The cutter motor of a robotic mower sits in a cup that slides up and down through the tub's floor. Seal the gap round it. Datum: the floor's underside, measured downward on the cup's axis, in mm. The floor has a spigot, 62.1 across and 15 long, with a bead 0.22 high at 6.2 and a 0.7 root radius; a 3.6 wide tie goes above the bead. The cup's seat is 54 across and 7 high, with a 0.8 step outward above it; a collar of 57.1 bore closes round it. The seat's foot moves between 26 and 62, and normally stands at 42. A fixed panel round it has a 100 hole. The cutter rests by its own weight, 7 N, and must not be held up. Clippings, water jets and sun. 30,000 a year.

The seal has to follow 36 mm of travel while pushing with far less than 7 N. I mould it in EPDM of about 40 Shore A, which stands sun and water, with a 1 mm wall.

Three folds, 92 mm across, stay 4 mm inside the panel's hole. Their flanks add up to about 81 mm. At the lowest position only 48 mm lies between the cuffs, so the folds never pull taut.

Both cuffs are 7 mm high and 2 mm thick. The lower one fits under the cup's step, and the collar leaves it about 1.55 mm, a squeeze of 0.45 mm. The upper one goes over the spigot's bead. Two small beads on its outside keep the tie in place, and a chamfer at its mouth clears the spigot's root.

The mould has two halves round a core, and the soft part is stripped off it. It is moulded at the 42 mm position, where it spends most of its life.

The part in build123d (millimetres):

```python
"""Bellows. Of 40 Shore A, so soft that it doesn't hold up the cutter, which rests by its own weight.
z runs upward from the ground: the floor's underside is at z = 108, and the foot of the cup's seat at z = 66.
Only CUP_FLOOR, CUP_TOP and the z in cup_radius count from the blades, which are 40 above the ground."""

from math import radians, tan
from build123d import *

WALL = 2.8
ROOT = WALL / 4
TUB_NOSE_FLOOR = 108
CUT_HEIGHT = 40
GUIDE_R = 31.7
CUP_R = 28.6
CUP_FLOOR = 26
CUP_TOP = 114
CUP_STEP = 0.8
BELLOWS_R = (33, 45)
BELLOWS_T = 1
BELLOWS_FOLDS = 3
CUFF = 7
CUFF_T = 2


def shifted(line, by):
    """An open line of 2D points, moved to its left."""
    out = []
    for i, p in enumerate(line):
        lefts = [Vector(a[1] - b[1], b[0] - a[0]).normalized() for a, b in zip(line[max(i - 1, 0):i + 1], line[max(i - 1, 0) + 1:i + 2])]
        way = sum(lefts, Vector()).normalized()
        out.append(tuple(Vector(*p) + way * (by / way.dot(lefts[0])))[:2])
    return out


def cup_radius(z):
    return CUP_R - (CUP_TOP - z) * tan(radians(0.55))


def bellows_line():
    """(r, z) of the bellows' inner face, from the cuff on the cup to the cuff on the chassis."""
    low, high = CUT_HEIGHT + CUP_FLOOR, TUB_NOSE_FLOOR
    start, count = low + CUFF + 1, 2 * BELLOWS_FOLDS
    step = (high - CUFF - 1.5 - start) / count
    folds = [(BELLOWS_R[k % 2], start + step * k + way * (0.4 if k % 2 else BELLOWS_T)) for k in range(1, count) for way in (-1, 1)]
    seat, above = cup_radius(CUP_FLOOR + CUFF / 2) - CUP_STEP, cup_radius(CUP_FLOOR + CUFF + 1)
    return [(seat, low), (seat, low + CUFF), (above, low + CUFF), (above, start), *folds,
            (GUIDE_R - 0.65, high - CUFF - 1.5), (GUIDE_R - 0.65, high)]


inside = bellows_line()
with BuildPart() as bellows:
    with BuildSketch(Plane.XZ):
        Polygon(*inside[2:], *shifted(inside[2:], -BELLOWS_T)[::-1], align=None)
        with Locations(inside[0], (inside[-1][0], inside[-1][1] - CUFF)):  # thick cuffs
            Rectangle(CUFF_T, CUFF, align=Align.MIN)
        with Locations(*[(inside[-1][0] + CUFF_T, inside[-1][1] - down) for down in (0.7, CUFF - 0.7)]):  # beads keep the tie on
            Rectangle(1.2, 1.4)
    revolve(axis=Axis.Z)
    chamfer(bellows.faces().sort_by(Axis.Z)[-1].inner_wires()[0].edges(), ROOT)  # clears the root of the chassis' spigot

result = bellows.part
```
